- Body of a robot's cleaning roller: it carries two soft blades and rows of bristles, which should move dirt to the middle.
- Chamber: 43 mm across, 156.4 mm long. Datum: its left end wall.
- Left end: ball bearing, 4 x 9 x 4 mm, from 2.7 to 6.7 mm. A fixed disc, 20 mm across, ends at 1.7 mm.
- Right end: a driving hexagon, 8.4 mm across flats, reaches 5.5 mm into the chamber. Its last 2.5 mm taper by 10 degrees. The roller is tilted off it for cleaning.
- Blades: TPE, moulded on, tips at 19.7 mm radius.
- Bristles: bought tufts with wire staples, for 2.5 mm holes, set 3.5 mm deep; tips at 20.6 mm.
- Duty: 1,300 rpm, clockwise as seen from the right end, 0.25 N m at stall, hair and grit.
- 30,000 a year.

A 16 mm tube leaves room for bristles more than 12 mm long. I mould it in ABS, to which TPE blades can be moulded and in which staples hold. Torque hardly matters: 0.25 N m gives about 1 MPa in a wall of 2.4 mm, which is what the blades' grooves leave, and a few MPa at the edges of the bristles' holes.

Two long slides form the 7.6 mm bores and leave a 2 mm web in the middle. One end has a hexagonal socket with a flared mouth, so the roller tilts off its drive. The other has a ribbed seat that grips the bearing.

Each blade has a chevron groove, 2.6 mm wide and 1.8 mm deep. Its ends lead its middle by 54 degrees, so dirt is gathered inward. The grooves lie on opposite sides, and the two mould halves draw them freely.

The 96 tuft holes point in many directions, which no simple mould can core. They are drilled afterwards, in four rows of 24, through to the bore.

Collars 20 mm across near both ends keep hair from the bearings.

CAD program (build123d, mm):

```python
"""Roller core. z = 0 is the chamber's middle, 78.2 from its left end wall; z points to the right end."""

import math
from functools import cache
from build123d import *

DRAFT = 0.6
ROLLER_LENGTH = 155
CORE_D = 16
CORE_BORE = 7.6
BLADE_LENGTH = 146
BLADE_TWIST = -54
TUFT_ROWS, TUFTS_A_ROW = (60, 120, 240, 300), 24  # degrees from the first blade; seen from its end the roller is a full disc
GROOVE_WIDTH, GROOVE_DEPTH, TUFT_HOLE, TUFT_DEPTH, TUFT_DRILL = 2.6, 1.8, 2.5, 3.5, 5.6  # the holes go through into the core's bore
ROLLER_HEX = 8.4
SHIELD_SETBACK = 1.2
CROWN = 10


def tan(degrees):
    return math.tan(math.radians(degrees))


def polar(radius, degrees):
    return radius * math.cos(math.radians(degrees)), radius * math.sin(math.radians(degrees))


ALONG_X = Plane.YZ.location


def facing(degrees):
    """Sketches in (across, height), extruded outward at that bearing."""
    return Rot(0, 0, degrees) * ALONG_X


def discs(d, *centres):
    with BuildSketch() as sketch:
        with Locations(*[centre[:2] for centre in centres or [(0, 0)]]):
            Circle(d / 2)
    return sketch.sketch


def hexagon(across_flats):
    with BuildSketch() as sketch:
        RegularPolygon(across_flats / 2, 6, major_radius=False)
    return sketch.sketch


def outline(*corners):
    """A polygon; a corner's third number is its radius."""
    with BuildSketch() as sketch:
        Polygon(*[corner[:2] for corner in corners], align=None)
        for x, y, radius in (corner for corner in corners if len(corner) == 3 and corner[2] > 0):
            fillet(sketch.vertices().sort_by_distance((x, y, 0))[0], radius)
    return sketch.sketch


def merged(*sketches, less=()):
    with BuildSketch() as sketch:
        add(list(sketches))
        if less:
            add(list(less), mode=Mode.SUBTRACT)
    return sketch.sketch


def drafted(sketch, z0, z1, taper=DRAFT, on=Location()):
    """The sketch at z0, extruded to z1. It narrows on its way by taper, or widens if that is negative."""
    neutral, solids = Plane((0, 0, z0), z_dir=(0, 0, z1 - z0)), []
    for face in sketch.faces():
        solid = Solid.extrude(Pos(0, 0, z0) * face, (0, 0, z1 - z0))
        if taper:
            solid = solid.draft([wall for wall in solid.faces() if abs(wall.normal_at().Z) < 0.5], neutral, taper)
        solids.append(on * solid)
    return solids


def pad(sketch, z0, z1, taper=DRAFT, on=Location()):
    add(drafted(sketch, z0, z1, taper, on))


def pocket(sketch, z0, z1, taper=DRAFT, on=Location()):
    add(drafted(sketch, z0, z1, taper, on), mode=Mode.SUBTRACT)


def ribbed_bore(d):
    """Eight crush ribs, 0.09 tight, take up the mould's scatter."""
    return merged(discs(d + 0.4), less=[discs(1.6, *[polar((d - 0.09 + 1.6) / 2, 45 * k) for k in range(8)])])


def spin(*corners, mode=Mode.ADD):
    """Revolves a profile of (radius, height) about z."""
    revolve(Plane.XZ * outline(*corners), Axis.Z, mode=mode)


def core_bores():
    """From the driven end a flared hexagon, from the other a seat for the 684 bearing."""
    half, hollow = ROLLER_LENGTH / 2, hexagon(ROLLER_HEX + 0.2)
    driven = [*drafted(hollow, half - 1.2, half, -CROWN), *drafted(hollow, half - 1.2, half - 5.4), *drafted(discs(CORE_BORE), half - 5.4, 1)]
    return driven, [*drafted(ribbed_bore(9), 2 - half, 6 - half, 0), *drafted(discs(CORE_BORE), 6 - half, -1)]


def solid_core():
    half = ROLLER_LENGTH / 2
    with BuildPart() as part:
        pad(discs(CORE_D), 2 - half, half, 0)
        for end, way in ((2 - half, 1), (half - SHIELD_SETBACK, -1)):  # hair shields
            spin((0, end), (CORE_D / 2, end), (10, end + way * 0.2), (10, end + way * 1.5), (CORE_D / 2, end + way * 1.7), (0, end + way * 1.7))
    return part.part


@cache
def core_blank():
    """As moulded, with a chevron groove for each blade."""
    floor, end, half = CORE_D / 2 - GROOVE_DEPTH, BLADE_LENGTH / 2 - 1, GROOVE_WIDTH / 2
    swing = polar(CORE_D / 2 - GROOVE_DEPTH / 2, BLADE_TWIST / 2)[1]
    line = [(swing, -end), (-swing, 0), (swing, end)]
    with BuildPart() as groove:
        pad(outline(*[(y + half, z) for y, z in line], *[(y - half, z) for y, z in line[::-1]]), 0, CORE_D, 0, ALONG_X)
        pocket(discs(2 * floor), -ROLLER_LENGTH, ROLLER_LENGTH, 0)
    with BuildPart() as part:
        add(solid_core())
        with PolarLocations(0, 2):
            add(groove.part, mode=Mode.SUBTRACT)
        for bore in core_bores():
            add(bore, mode=Mode.SUBTRACT)
    return part.part


def tuft_frames():
    """Four chevron rows between the blades, each half a pitch on from the last; z points outward from the root of each tuft."""
    pitch = (BLADE_LENGTH - 2 * TUFT_HOLE) / TUFTS_A_ROW
    places = [(row, (k + 0.25 + n % 2 / 2 - TUFTS_A_ROW / 2) * pitch) for n, row in enumerate(TUFT_ROWS) for k in range(TUFTS_A_ROW)]
    return [Pos(0, 0, z) * facing(row + BLADE_TWIST * (2 * abs(z) / BLADE_LENGTH - 0.5)) * Pos(0, 0, CORE_D / 2 - TUFT_DEPTH) for row, z in places]


@cache
def make_roller_core():
    r, end = TUFT_HOLE / 2, TUFT_DEPTH - TUFT_DRILL
    with BuildPart() as hole:
        spin((0, end - r / tan(59)), (r, end), (r, CORE_D), (0, CORE_D))
    with BuildPart() as part:
        add(core_blank())
        add([frame * hole.part for frame in tuft_frames()], mode=Mode.SUBTRACT)
    return part.part


result = make_roller_core()
```
